A wing of 0.023 mm polyester film is stiffened by a carbon rod, 0.4 mm thick and 43 mm long, that lies on its face. Find a way to hold the rod there while the wing flaps 40 times a second and snaps taut at each stroke. Every milligram counts.

Measure from the wing's pivot, out along the spar and down from it. The rod starts 4.5 out and 4.8 down and slopes 10° away from the spar; its far end just reaches the film's edge, which from there runs inward and down through 34.5 out, 18.5 down. Above it, a glued hem covers the film to 4.2 down. A second rod starts 5 out and 5.5 down at 34°, and from 5 mm along it needs 1.1 mm of film free on each side.

Two wings a craft, so 40 a year.

Glue alone on a round rod holds along a line, and the film would peel from it. A strip of thin adhesive polyester over the rod spreads the hold to both sides and flexes with the film.

The strip is 0.03 mm thick and, once creased, 2.2 mm wide. Creased over a warm wire, it follows the rod's top, comes down at a slope and lies flat from 0.58 mm off the middle, which leaves about 0.52 mm stuck down on each side.

It is 36 mm long, not 43. The first 5 mm of rod stay bare, since a strip from the very start would overlap the hem and crowd the second rod. The last 2 mm stay bare too, because there the strip's lower corner would hang over the film's edge.

The strip is cut flat, then creased before it is stuck down, so it doesn't spring off the rod.

CAD program (build123d, mm):

```python
"""Long vein tape; the vein is the carbon rod. Origin on the film's face under the rod's axis, 5 mm from the rod's inner end: X runs out along the rod, Z away from the film."""

from math import cos, radians, sin, tan
from build123d import *

TAPE_T = 0.03
CREASE_R = 0.3
VEIN_D, VEIN_TAPE_W, VEIN_TAPE_FLANK = 0.4, 2.2, 50
VEIN_BARE, VEIN_TIP_BARE = 5, 2  # what the tape leaves free at each end
LONG_VEIN = (4.5, 4.8, 10, 43)  # station, depth, angle to the spar, length


def ridge_face(grow):
    """What lies under a tape that is pressed down over a vein: its inner face, or grown to its outer."""
    radius, flank = VEIN_D / 2 + grow, radians(VEIN_TAPE_FLANK)
    touch = (radius * sin(flank), VEIN_D / 2 + radius * cos(flank))
    foot = touch[0] + (touch[1] - grow) / tan(flank)
    with BuildSketch() as outline:
        with BuildLine():
            Polyline(touch, (foot, grow), (VEIN_TAPE_W / 2, grow), (VEIN_TAPE_W / 2, -1), (-VEIN_TAPE_W / 2, -1), (-VEIN_TAPE_W / 2, grow), (-foot, grow), (-touch[0], touch[1]))
            ThreePointArc((-touch[0], touch[1]), (0, VEIN_D / 2 + radius), touch)
        make_face()
        fillet(outline.vertices().group_by(Axis.Y)[1].sort_by(Axis.X)[1:3], CREASE_R + TAPE_T - grow)
    return outline.sketch


def tape_length(vein):
    return vein[3] - VEIN_BARE - VEIN_TIP_BARE


vein = LONG_VEIN

with BuildPart() as tape:
    with BuildSketch(Plane.YZ):
        add(ridge_face(TAPE_T))
        add(ridge_face(0), mode=Mode.SUBTRACT)
    extrude(amount=tape_length(vein))

result = tape.part
```
